Design the track for a 200 g toy tank that drives on hard floors and short carpet. It runs round two wheels on fixed centres 80 mm apart. There is no tensioner, and it is fitted by hand over the wheels' flanges.

All radii are from the wheel axes. Both drums are hollow: 15.2 mm in the middle and 16.1 mm at 3.3 mm to either side. The flanges stand 10.3 mm apart and reach 17.8 mm. The floor lies at 18.3 mm.

The front wheel drives. It has 32 teeth with tips at 16.6 mm, 0.8 mm wide there and 1.3 mm at the foot. The rear wheel is smooth. The track passes on up to 0.7 N before it slips on the floor.

A tank has two tracks, and we make 100,000 tanks a year.

Grip and hand fitting call for rubber. I use natural rubber of 70 Shore A, compression moulded as an endless loop and parted on its middle, so there is no joint to fail.

The band is 1.2 mm thick and 8.8 mm wide, with its inner face at 16.7 mm radius. Its middle line is then at 17.3 mm, where 32 teeth give a pitch of 2π × 17.3 / 32 = 3.40 mm. The fitted loop is 2π × 17.3 + 160 = 269 mm long, so 79 lugs match that pitch on average.

I mould it for centres of 78 mm. Fitted, it stretches by 1.5% and pulls with 10.6 mm² × about 5.5 MPa × 0.015 = 0.9 N a run, so neither run goes slack at 0.7 N.

The lugs are 1.2 mm thick and arched to 1.5 mm, which centres them in the hollow drums. Outside, cross ribs 0.4 mm high reach the floor.

CAD program (CadQuery, mm):

```python
"""Track. As moulded, about its own middle, in 70 Shore A. The wheels stretch it by 1.5 % (0.9 N a run), which only keeps its lugs in the sprocket's teeth."""

import math

import cadquery as cq

TRACK_W = 8.8
DRUM_R, LUG_H, BELT_T, TREAD_H, TREADS = 15.2, 1.5, 1.2, 0.4, 79
AXLE_Y = 40
TRACK_SHORT = 1  # the belt is drawn free, not stretched: so much short of its drum at each end

r, end = DRUM_R + LUG_H, AXLE_Y - TRACK_SHORT
q = r * math.sqrt(0.5)
path = (
    cq.Workplane("XY")
    .moveTo(-end - r, 0)
    .threePointArc((-end - q, -q), (-end, -r))
    .lineTo(end, -r)
    .threePointArc((end + r, 0), (end, r))
    .lineTo(-end, r)
    .threePointArc((-end - q, q), (-end - r, 0))
    .close()
    .val()
)

tread = (
    cq.Workplane("XY")
    .polyline([(-0.7, -BELT_T + 0.2), (-0.5, -BELT_T - TREAD_H), (0.5, -BELT_T - TREAD_H), (0.7, -BELT_T + 0.2)])
    .close()
    .extrude(TRACK_W / 2 - 0.6, both=True)
)
lug = (
    cq.Workplane("YZ")
    .moveTo(-0.2, -TRACK_W / 2 + 0.1)
    .threePointArc((LUG_H, 0), (-0.2, TRACK_W / 2 - 0.1))
    .close()
    .extrude(0.6, both=True)
)

belt = (
    cq.Workplane("XY")
    .slot2D(2 * (end + r + BELT_T), 2 * (r + BELT_T))
    .extrude(TRACK_W / 2, both=True)
    .cut(cq.Workplane("XY").slot2D(2 * (end + r), 2 * r).extrude(TRACK_W, both=True))
)

places = [
    cq.Plane(path.positionAt(k / TREADS), path.tangentAt(k / TREADS), (0, 0, 1)).location
    for k in range(TREADS)
]
teeth = [shape.val().moved(place) for place in places for shape in (tread, lug)]

result = belt.union(cq.Workplane("XY").newObject(teeth))
```
